- x, y from chip's centre; z from frame's underside.
- Frame: seat z 3.4, x −61 to 49.8; opening 52.6 x 50.3; walls y ±25.3, rising at 60° to ±36.7 for |x| < 21.8. M2.5 screws from below reach z 8 at (−30, ±20), (34.6, ±20), (0, ±28.3).
- Finned base, 52 x 49.7, closes the cover at z −1.5; raised floor 45.9 x 43.6.
- Slotted plate, 45.8 x 43.5, top z 3.35: feed slot at y 0, 33.3 long; outlet slots at y ±19.4, 41.3 long; end notches 3 deep, y ±10.25.
- Hose ports at both ends, y ±7, z 9.5: mouth 9.7 x 3, bore 8.5 to 8.5 deep; 1.5 mm pins from above, 7.9 apart, 1.9 behind the face.
- M3 threads on 50 x 50.
- Lead 1.1 l/min from ports to feed slot and back from the notches, and as much again on to the other end's ports and back, under 1.5 m/s; 10 bar proof; no aluminium wetted.
- Top below z 18.8.
- 20,000 a year.

Copper suits the coolant and can be brazed. The blank is forged near its shape and then milled, because a solid block would weigh about 1.26 kg for a 0.35 kg piece.

Wings 4.7 thick lie on the frame, with a lobe on each side to reach the middle screws. A 3 mm skirt surrounds the 46 x 43.7 fin room. Above it, the supply plenum covers the feed slot and the return plenum covers part of each notch, with a 2.25 mm wall between them. Gutters 4 wide lie over the outlet slots.

Galleries of 6 mm join plenums and ports: 2.2 l/min runs at 1.3 m/s. The supply plenum's roof, 2.1 thick beyond the galleries, spans 11.75: 1 × 11.75² / (2 × 2.1²) = 16 MPa at 10 bar, safe in soft copper.

The seal bores reach z 13.75, above the spine's 13.6, so blocks rise to 16 over the ports. Engraved marks tell supply from return.

The model, in CadQuery:

```python
"""Cover."""

import cadquery as cq
from math import radians, tan

DECK = 3.4
WING, SPINE, BLOCK = 8.1, 13.6, 16
SEAM = -1.5
ROOT = -1


def four(x, y):
    return [(x, y), (-x, y), (-x, -y), (x, -y)]


NEAR, FAR = 49.5, -61  # the two port faces
SPINE_Y, SWELL_Y, SWELL_X, SWELL_RUN, SWELL_R = 13.25, 15.25, 19.4, 4, 9
WING_Y, LOBE_Y, LOBE_X, LOBE_ANGLE, LOBE_R, SCALLOP_R = 25, 36.4, 21.6, 60, 8.5, 13.5
BLOCK_L, FLARE, SHOULDER, WING_CUT, SLOPE = WING_Y - SPINE_Y, 3, 5.8, 5, 3
SHOULDER_R = 1.6  # the cutter's corner
ROW_X, ROW_Y, LOBE_SCREW = (-30, 34.6), 20, 28.3
SCREWS = [(x, s * ROW_Y) for x in ROW_X for s in (1, -1)] + [(0, s * LOBE_SCREW) for s in (1, -1)]
SPINE_TAPS, WING_TAPS = [(x, 0) for x in ROW_X], four(25, 25)
SPINE_THREAD, SPINE_DRILLED = 4, 5.5  # depths
SOCKETS, SOCKET_D, SOCKET_DEPTH = four(15.3, WING_Y)[1::2], 6, 3.8
CHAMFER = 0.5
WING_SINK = 3.4
M25 = 2.5
M25_CORE = 2.05
M3 = 3
PORT_Y, PORT_Z, MOUTH_D, MOUTH_L, BORE_D = 7, 9.5, 9.7, 3, 8.5
LEAD_IN, LEAD_IN_D = 30, 9.3  # angle and rim of the cone that eases the O-ring into the bore
BORE_L, GALLERY_D, GALLERY_X = 8.5, 6, 16
PIN_D, PIN_BACK, PIN_SPAN = 1.5, 1.9, 7.9
ENDS = [(NEAR, 1), (FAR, -1)]  # each face, and the way it looks
PINS = [(x - s * PIN_BACK, y + d * PIN_SPAN / 2) for x, s in ENDS for y in (-PORT_Y, PORT_Y) for d in (-1, 1)]
MARK_BACK, MARK_RING, MARK_SQUARE, MARK_DEPTH = 4.9, 2.2, 1.9, 0.25
MARK_R = 0.3
FIN_H = 3.8
ROOM_L, ROOM_W, ROOM_R, LAND = 46, 43.7, 3.5, 3  # oblong, so that neither base nor jet plate goes in crosswise
JET_T = 0.5
JET_PLAY = 0.1
EXIT_X = 19.4
GUTTER_W, GUTTER_Y, GUTTER_TOP = 4, 19, 6  # over the slotted plate's outlet slots; they lead to the lanes beside the fins
PLENUM_TOP, PLENUM_W, PLENUM_R, SUPPLY_L, SUPPLY_TO = 11.5, 6.5, 3.2, 36, 1.5
FOIL = 0.05  # braze gap on each side of the jet plate; fin tips and land are milled in one set-up to keep it
CEILING = ROOT + FIN_H + JET_T + 2 * FOIL


def outline(corners):
    """A face from its corners (x, y, radius)."""
    points = [(x, y) for x, y, _ in corners]
    face = cq.Sketch().polygon(points + points[:1])
    for x, y, r in corners:
        face = face.reset().vertices(cq.selectors.NearestToPointSelector((x, y, 0))).fillet(r)
    return face.reset()


def rounded(length, width, r, y=0):
    """A rectangle with round corners, centred at (0, y)."""
    return cq.Sketch().push([(0, y)]).rect(length, width).reset().vertices().fillet(r).reset()


def flip_x(corners):
    return [(-x, y, r) for x, y, r in reversed(corners)]


def flip_y(corners):
    return [(x, -y, r) for x, y, r in reversed(corners)]


def both_ends(end, side):
    """Closes an outline of the cover, whose far end is the near end turned half round."""
    side = side + flip_x(side)
    return outline(end + side + [(NEAR + FAR - x, -y, r) for x, y, r in end] + flip_y(side))


def lobe():
    """Scallop and lobe of a wing."""
    run = (LOBE_Y - WING_Y) / tan(radians(LOBE_ANGLE))
    return [(LOBE_X + run, WING_Y, SCALLOP_R), (LOBE_X, LOBE_Y, LOBE_R)]


NOSE = [(NEAR, -SPINE_Y, 1), (NEAR, SPINE_Y, 0.5)]
WING_FACE = both_ends([(NEAR - BLOCK_L, -WING_Y, 1.5), *NOSE, (NEAR - SHOULDER, SPINE_Y, SHOULDER_R),
                       (NEAR - SHOULDER, WING_Y - WING_CUT, 1), (NEAR - SHOULDER - WING_CUT, WING_Y, 1)], lobe())
SPINE_FACE = both_ends([(NEAR - BLOCK_L, -SPINE_Y, 5.5), (NEAR - FLARE, -SPINE_Y - FLARE, 1), *NOSE],
                       [(SWELL_X + SWELL_RUN, SPINE_Y, SWELL_R), (SWELL_X, SWELL_Y, SWELL_R)])
BLOCK_FACE = outline([(NEAR - BLOCK_L, -SPINE_Y, 0.5), (NEAR - FLARE, -SPINE_Y - FLARE, 1), *NOSE, (NEAR - BLOCK_L, SPINE_Y, 1)])
BASE_FACE = rounded(ROOM_L + 2 * LAND, ROOM_W + 2 * LAND, ROOM_R + LAND)
ROOM_FACE = rounded(ROOM_L, ROOM_W, ROOM_R)
SUPPLY_W = PORT_Y + PLENUM_W / 2 + SUPPLY_TO
SUPPLY_FACE = rounded(SUPPLY_L, SUPPLY_W, PLENUM_R, SUPPLY_TO - SUPPLY_W / 2)
RETURN_FACE = rounded(ROOM_L - 2 * JET_PLAY, PLENUM_W, PLENUM_R, PORT_Y)


def slab(face, foot, top):
    return cq.Workplane("XY", origin=(0, 0, foot)).placeSketch(face).extrude(top - foot)


def level(z):
    return cq.Workplane("XY", origin=(0, 0, z))


def port(face, way):
    """The room of one port with its gallery, running inward along -x from x = 0."""
    mouth, cone, bore, gallery = MOUTH_D / 2, LEAD_IN_D / 2, BORE_D / 2, GALLERY_D / 2
    depth = way * face - GALLERY_X
    return (
        cq.Workplane("XY")
        .polyline([(0, 0), (0, mouth + CHAMFER), (-CHAMFER, mouth), (-MOUTH_L, mouth), (-MOUTH_L, cone),
                   (-MOUTH_L - (cone - bore) / tan(radians(LEAD_IN)), bore), (-BORE_L, bore), (-BORE_L, gallery),
                   (-depth, gallery), (-depth - gallery / tan(radians(59)), 0)])
        .close()
        .revolve(360, (0, 0, 0), (1, 0, 0))
    )


block = slab(BLOCK_FACE, SPINE, BLOCK)
middle = (NEAR + FAR) / 2
cover = (
    slab(WING_FACE, DECK, WING)
    .union(slab(SPINE_FACE, WING, SPINE))
    .union(slab(BASE_FACE, SEAM, DECK))
    .union(block)
    .union(block.rotate((middle, 0, 0), (middle, 0, 1), 180))
)

# slopes of the lobes
slope = (
    cq.Workplane("YZ")
    .polyline([(LOBE_Y - SLOPE, WING), (LOBE_Y, WING - SLOPE), (LOBE_Y, WING)])
    .close()
    .extrude(NEAR, both=True)
)
cover = cover.cut(slope).cut(slope.mirror("XZ"))

gutters = (
    level(SEAM)
    .pushPoints([(0, -GUTTER_Y), (0, GUTTER_Y)])
    .slot2D(2 * EXIT_X + GUTTER_W, GUTTER_W)
    .extrude(GUTTER_TOP - SEAM)
)
cover = (
    cover.cut(slab(ROOM_FACE, SEAM, CEILING))
    .cut(slab(SUPPLY_FACE, SEAM, PLENUM_TOP))
    .cut(slab(RETURN_FACE, SEAM, PLENUM_TOP))
    .cut(gutters)
)

for x, way in ENDS:
    room = port(x, way).rotate((0, 0, 0), (0, 0, 1), 90 - 90 * way)
    for y in (-PORT_Y, PORT_Y):
        cover = cover.cut(room.translate((x, y, PORT_Z)))

cover = (
    cover.copyWorkplane(level(BLOCK))
    .pushPoints(PINS)
    .cskHole(PIN_D, PIN_D + 2 * CHAMFER, 90)
    .copyWorkplane(level(WING))
    .pushPoints(SCREWS)
    .hole(M25)
    .copyWorkplane(level(WING))
    .pushPoints(WING_TAPS)
    .cskHole(M3, WING_SINK, 90)
    .copyWorkplane(level(WING))
    .pushPoints(SOCKETS)
    .cskHole(SOCKET_D, SOCKET_D + 2 * CHAMFER, 90, SOCKET_DEPTH)
    .copyWorkplane(level(SPINE))
    .pushPoints(SPINE_TAPS)
    .cboreHole(M25_CORE, M25, SPINE_THREAD, SPINE_DRILLED)
)

# square: supply; ring: return
groove = [(-MARK_DEPTH, 0), (MARK_DEPTH, 0), (0, -MARK_DEPTH)]
flat = MARK_SQUARE - 2 * MARK_R
path = (
    cq.Workplane("XY")
    .moveTo(-flat / 2, -MARK_SQUARE / 2)
    .hLine(flat).tangentArcPoint((MARK_R, MARK_R))
    .vLine(flat).tangentArcPoint((-MARK_R, MARK_R))
    .hLine(-flat).tangentArcPoint((-MARK_R, -MARK_R))
    .vLine(-flat).tangentArcPoint((MARK_R, -MARK_R))
    .close()
)
square = (
    cq.Workplane("YZ", origin=(-flat / 2, -MARK_SQUARE / 2, 0))
    .polyline(groove)
    .close()
    .sweep(path, transition="transformed")
    .rotate((0, 0, 0), (0, 0, 1), 45)
)
ring = (
    cq.Workplane("XZ")
    .polyline([(MARK_RING / 2 + x, z) for x, z in groove])
    .close()
    .revolve(360, (0, 0, 0), (0, 1, 0))
)
for x, way in ENDS:
    cover = cover.cut(square.translate((x - way * MARK_BACK, -PORT_Y, BLOCK)))
    cover = cover.cut(ring.translate((x - way * MARK_BACK, PORT_Y, BLOCK)))

result = cover
```
